- Catch inside a sheet-steel control cabinet, behind which the door lock's tongue turns to hold the door shut; 2 a year.
- Datum: inner face of the 1.5 mm side wall, level with the lock. Depth counts from the door's outer face.
- The lock's axis is 49.5 mm from the wall. Its cam is 16 mm across.
- The tongue is 42 mm long from the axis, 18 mm wide and 3 mm thick, with bevelled edges. It turns through 90°, and its front face lies 26 mm deep.
- The door's rim reaches 18 mm deep.
- Pull on the tongue from the squeezed door seal: 100 N.
- Fingers reach in here during wiring.

A small flat tab on the wall is all the tongue needs. It stands out 22 mm. The tongue's tip stops 7.5 mm from the wall, so they overlap by 14.5 mm, and the cam still turns 19.5 mm clear of the tab.

I make the tab 40 mm wide for an 18 mm tongue. The extra 11 mm on each side lets the bevelled tongue climb on before it is fully turned and draw the door onto its seal.

At 3 mm thick, with 100 N acting about 15 mm from the wall, and counting only the 18 mm behind the tongue, the bending stress is 1,500 / 27 = 56 MPa. That is low for DC01, which also welds readily to the sheet wall. The tab's rear face lies at the tongue's depth, so its front ends about 23 mm deep, behind the door's rim.

It is laser-cut, and tumbled for the fingers.

The model, in FreeCAD:

```python
"""Lock keeper. x = 0 is the wall's inner face and y = 0 is level with the lock; z = 0 is the tab's rear face, 26 mm deep, and z runs toward the door."""

import FreeCAD as App
import Part
from FreeCAD import Vector


def flat(x0, x1, y0, y1, thick, corner=2):
    """A rectangular plate on z = 0."""
    plate = Part.makeBox(x1 - x0, y1 - y0, thick, Vector(x0, y0, 0))
    upright = [e for e in plate.Edges if e.BoundBox.ZLength > thick / 2]
    return plate.makeFillet(corner, upright)


result = flat(0, 22, -20, 20, 3, corner=1)
Part.show(result)
```
